Finish the long edge of a loose steel grating that lies in a sump. The edge must keep the grating from sliding sideways, with 2 to 5 mm of play, and send any drips inward. It must not rest on the sump.

Datum: middle of the grating's top; y is sideways, z up. Eighteen cross bars, 2 mm thick and 10 mm deep from the top, end at y = 396. So do the 40 mm deep end strips, whose outer faces are at x = ±409.9. The sump's side wall is 3 mm thick and leans outward 7 degrees. Its top outer corner is at y = 407.5, z = -5.

The sideways load is a shove of up to 250 N. The drum's weight doesn't come here, but drums and boots will scrape it. The grating gets lifted out by hand. Each has two such edges: 2,000 a year.

A folded angle does all three jobs: its top bridges from the bars' ends across the wall's edge, and its skirt hangs outside. It is a laser-cut strip of 1.9 mm S235, 819.8 mm long, so it covers the end strips as well.

The fold is 83 degrees. With the skirt plumb, the top then falls inward by 7 degrees and sheds drips into the sump. The top is 16.6 mm wide and puts the skirt's outer face at y = 412.5. This leaves about 3 mm of sideways play. The gap above the wall is 1.7 mm in mid-position and 1.3 mm when the grating slides towards that side, so the band doesn't rest there.

The skirt is 25 mm deep and reaches 20 mm below the wall's top, enough to stay hooked over it. Its lower corners have a 2 mm radius for the hands that lift it.

The band is tack welded to the cross bars and end strips, and the whole grating is then hot-dip galvanised, which covers the cut edges and welds.

The model, in CadQuery:

```python
"""Side band. Fitted with its skirt plumb, so that its top falls inward and sheds drips into the sump."""

from math import cos, radians, sin
import cadquery as cq

LEAN = 7  # of all four walls
BEND_R = 3.5
CORNER_R = 2  # on the top corners of the sump and the lower ones of the side bands
MAT_LENGTH, MAT_WIDTH, GRATE_WIDTH = 816, 792, 825
BAND = 1.9  # 14 gauge
SKIRT = 25  # each side band hangs over its wall, and stops the grating sideways
GRATE_LENGTH = MAT_LENGTH + 2 * BAND
BAND_TOP = (GRATE_WIDTH - MAT_WIDTH) / 2 / cos(radians(LEAN))

sin_lean, cos_lean = sin(radians(LEAN)), cos(radians(LEAN))
foot = (-SKIRT * sin_lean, -SKIRT * cos_lean)
inner_foot = (foot[0] - BAND * cos_lean, foot[1] + BAND * sin_lean)
inner_heel = (-BAND * (1 + sin_lean) / cos_lean, -BAND)

# A strip along y, folded past square by the walls' lean; the origin is the middle of its heel.
band = (
    cq.Workplane("XZ")
    .polyline([foot, (0, 0), (-BAND_TOP, 0), (-BAND_TOP, -BAND), inner_heel, inner_foot])
    .close()
    .extrude(GRATE_LENGTH / 2, both=True)
)
band = band.edges(cq.selectors.NearestToPointSelector((0, 0, 0))).fillet(BEND_R + BAND)
band = band.edges(
    cq.selectors.NearestToPointSelector((inner_heel[0], 0, inner_heel[1]))
).fillet(BEND_R)
band = band.faces("<Z").edges("not |Y").fillet(CORNER_R)

result = band
```
